A scale is wanted behind the speed knob of a welding machine's control panel, so that a user can return to a setting.

Datum: the knob's axis, on the panel's face.

- The potentiometer's M9 bush stands 6 mm out of the panel. Its nut, 12 mm across flats and 2.5 thick, goes on last and needs its full thread.
- The knob turns 300°, with the dead 60° at the bottom. Its skirt is 25 mm across, and its lower edge runs 1.5 mm above the panel.
- A timer's bezel begins 17 mm below the axis. Its clear cover begins 15.8 mm below the axis, but stands 2 mm clear of the panel.

The marks must survive gloves, solvent and grit for years of hire. 400 a year.

Print would wear off, so the marks are engraved. A laser cuts the disc and marks it in the same set-up, with no tooling, and anodising then protects the 5052 sheet.

Thickness is limited by the knob: 0.91 mm leaves about 0.6 mm under the skirt. The nut then ends 3.4 mm up the 6 mm bush, so it has its full thread, and it clamps the disc without screws or glue.

The disc is 33 mm across, which keeps it 0.5 mm off the timer's bezel. Its edge runs 0.7 mm under the timer's cover, with 1.1 mm of air between them. The 9.2 mm hole fits the bush.

The lines run from 13 to 15.5 mm radius. They begin 0.5 mm outside the skirt, so the knob hides none of them. There are 21, each 0.3 mm wide, every 15° over the 300°: twenty equal steps of 5%, with the gap at the bottom.

The model, in build123d:

```python
"""Dial."""

from functools import cache
from build123d import *

DIAL_D = 33
DIAL_T = 0.91
POT_HOLE = 9.2


def outline(points, plane=Plane.XY, corner=fillet):
    """A polygon; a third number rounds (or chamfers) that corner."""
    with BuildSketch() as sketch:
        with BuildLine():
            Polyline(*[p[:2] for p in points], close=True)
        make_face()
        for p in points:
            if len(p) > 2:
                corner(sketch.vertices().sort_by_distance((p[0], p[1], 0))[0], p[2])
    face = sketch.sketch.face()
    return plane * (face if face.normal_at().Z > 0 else -face)


def half(points):
    """The half section (radius, height, chamfer) of a round piece."""
    return outline(points, Plane.XZ, chamfer)


def block(xs, ys, zs, mode=Mode.ADD):
    with Locations((sum(xs) / 2, sum(ys) / 2, sum(zs) / 2)):
        Box(abs(xs[1] - xs[0]), abs(ys[1] - ys[0]), abs(zs[1] - zs[0]), mode=mode)


TICKS, TICK_FROM, TICK_TO = [-60 + 15 * k for k in range(21)], 13, 15.5


@cache
def make_dial():
    with BuildPart() as dial:
        revolve(half([(POT_HOLE / 2, 0), (DIAL_D / 2, 0), (DIAL_D / 2, DIAL_T), (POT_HOLE / 2, DIAL_T)]), Axis.Z)
        with PolarLocations(0, len(TICKS), TICKS[0], TICKS[-1] - TICKS[0], endpoint=True):
            block((TICK_FROM, TICK_TO), (-0.15, 0.15), (DIAL_T - 0.3, DIAL_T), Mode.SUBTRACT)
    return dial.part


result = make_dial()
```
